Between the two frames of a crop sprayer, leads run along the inner face of a side beam, and this part has to cover them after they are laid and also steady the lift-out tank. Taking the beam's top inner edge as datum, the beam is 20 mm deep, the tank wall stands 23 mm away and should have about 1 mm of play, the frames' faces are 220 mm apart, and a rubber pad on the beam starts 13 mm from the edge over the middle 104 mm. The beam's 2 mm top wall has two 2.9 mm pilot holes for 3.5 mm tapping screws, 6.5 mm from the edge and 82 mm either side of the middle. The fuller of the two bundles has four 4.5 mm power leads, one 3 mm signal lead and one 8 mm hose; the tank weighs about 27 kg full, spray gets everywhere, and each aircraft has two, so 4,000 a year.

A constant section over a short straight run suits an extrusion, sawn to 204 mm and drilled twice. In 6063-T6 it can have thin walls and a smooth face for the tank to slide on.

The section is a channel, open toward the beam. It goes on sideways over the finished bundle, so no plug has to be threaded through. Inside it is 20.5 mm wide and 18.5 mm high, which takes the hose below and the power leads above. Walls are 1.5 mm.

The closed side stands 22 mm from the beam and leaves the tank its 1 mm. The top runs on as an 11 mm flange over the beam, short of the rubber pad. Two 4 mm holes, 82 mm either side of the middle and so beyond the pad's ends, take screws from above. The ends stop 8 mm short of the frames, where the leads turn out.

CAD program (build123d, mm):

```python
"""Cable duct. A channel that goes on over the laid leads, so that no plug has to be pulled through.
The origin is midway along the duct, 11 mm out from the beam's inner face and 10 mm below its top; x points to the beam and z up."""

from build123d import *

FRONT_Z = 612
REAR_Z = 534
ROOT_HALF, PLATE_T = 24, 5
HINGE_HALF = ROOT_HALF + PLATE_T
BEAM_X = 171
BEAM_W = 60
BEAM_LOW, BEAM_TOP = REAR_Z + HINGE_HALF, FRONT_Z - HINGE_HALF  # the beam lies on the rear hinges and under the front ones
DUCT = 22
DUCT_HALF = 102
DUCT_WALL = 1.5
DUCT_FLANGE = 11
DUCT_SCREWS = [(147.5, y) for y in (-82, 82)]
DUCT_X = BEAM_X - BEAM_W / 2 - DUCT / 2
BEAM_H = BEAM_TOP - BEAM_LOW
DUCT_SECTION = [(-DUCT / 2, -BEAM_H / 2), (DUCT / 2, -BEAM_H / 2), (DUCT / 2, DUCT_WALL - BEAM_H / 2), (DUCT_WALL - DUCT / 2, DUCT_WALL - BEAM_H / 2), (DUCT_WALL - DUCT / 2, BEAM_H / 2),
                (DUCT / 2 + DUCT_FLANGE, BEAM_H / 2), (DUCT / 2 + DUCT_FLANGE, BEAM_H / 2 + DUCT_WALL), (1 - DUCT / 2, BEAM_H / 2 + DUCT_WALL), (-DUCT / 2, BEAM_H / 2 + DUCT_WALL - 1)]

with BuildPart() as duct:
    with BuildSketch(Plane.XZ):
        Polygon(*DUCT_SECTION, align=None)
    extrude(amount=DUCT_HALF, both=True)
    with Locations(*((x - DUCT_X, y) for x, y in DUCT_SCREWS)):
        Hole(2)

result = duct.part
```
